In each of a stator's 12 slots, a liner keeps the wire off the steel against 650 V pulses at up to 180 °C; that makes 72,000 a year. Along the slot's centre line from the motor's axis, the slot opens 2 mm wide at 16 mm, widens under the teeth's tips to 4.8 mm at 17 mm and to 9.3 mm at 25.5 mm, and ends in a shallow V at 26.6 mm. The core is 25.5 mm long, wire and steel must be 3 mm apart over its ends, and a 1.2 mm winding needle passes through the opening.

Thin sheet takes the least room from the copper, so the liner is card of aramid fibre, 0.25 mm thick, which withstands 180 °C. A steel-rule die cuts the blank, and it is folded hot so that the folds stay.

Five folds follow the slot: one at each lip, one at each floor corner and one along the V. The lips run 1.5 mm up the 1.7 mm slopes under the teeth's tips. They keep the wire off the tips and leave 2 mm between them, room enough for the needle.

The liner is 31.1 mm long and stands 2.8 mm out at each end. From the wire over its edge to the steel is then 2.8 + 0.25 = 3.05 mm.

CAD program (CadQuery, mm):

```python
"""Slot liner. A folded U about the x axis, with a lip under each tooth's tip; it stands out of the stack at both ends."""

import math
import cadquery as cq

SLOTS = 12
SHEETS = 51
SHEET_T = 0.5
STACK_L = SHEETS * SHEET_T
TOOTH_W, SLOT_GAP, TIP_END, SLOT_START, TOOTH_END, SLOT_R, APEX_R = 4.2, 2, 16, 17, 25.8, 0.5, 2
HALF_PITCH = 180 / SLOTS
SLOT_END = TOOTH_END / math.cos(math.radians(HALF_PITCH))  # each half of a slot's floor is square to its tooth
LINER_T, LINER_LIP, LIP_R, LINER_OVER = 0.25, 1.5, 0.5, 2.8  # the lips keep the wire off the teeth's tips; over each end it is 3 mm from wire to steel
LINER_L = STACK_L + 2 * LINER_OVER


def polar(radius, degrees):
    return radius * math.cos(math.radians(degrees)), radius * math.sin(math.radians(degrees))


def lean(length, degrees):
    return length * math.tan(math.radians(degrees))


def slot_half_width(along):
    return lean(along, HALF_PITCH) - TOOTH_W / 2 / math.cos(math.radians(HALF_PITCH))


SLOT_CORNER = TOOTH_END * math.cos(math.radians(HALF_PITCH)) + TOOTH_W / 2 * math.sin(math.radians(HALF_PITCH))  # where flank and floor meet
LIP_SLOPE = math.degrees(math.atan2(slot_half_width(SLOT_START) - SLOT_GAP / 2, SLOT_START - TIP_END))


def liner_outline(inset):
    """Corners from one lip's end round the slot to the other's, inset from the steel."""
    def corner(x, before, after):
        dx, dy = polar(inset / math.cos(math.radians(before - after) / 2), (before + after) / 2 - 90)
        return x + dx, slot_half_width(x) + dy
    (dx, dy), (nx, ny) = polar(LINER_LIP, LIP_SLOPE), polar(inset, LIP_SLOPE - 90)
    half = [(SLOT_START - dx + nx, slot_half_width(SLOT_START) - dy + ny), corner(SLOT_START, LIP_SLOPE, HALF_PITCH), corner(SLOT_CORNER, HALF_PITCH, HALF_PITCH - 90)]
    return half + [(SLOT_END - inset / math.cos(math.radians(HALF_PITCH)), 0)] + [(x, -y) for x, y in half[::-1]]


outer, inner = liner_outline(0), liner_outline(LINER_T)
liner = (
    cq.Workplane("XY", origin=(0, 0, -LINER_L / 2))
    .polyline(outer + inner[::-1])
    .close()
    .extrude(LINER_L)
)
for corners, inset in ((outer, 0), (inner, LINER_T)):
    for folds, radius in (((1, 5), LIP_R), ((2, 4), SLOT_R), ((3,), APEX_R)):
        liner = (
            liner.edges("|Z")
            .filter(lambda e: any(math.dist((e.Center().x, e.Center().y), corners[k]) < 1e-3 for k in folds))
            .fillet(radius - inset)
        )

result = liner
```
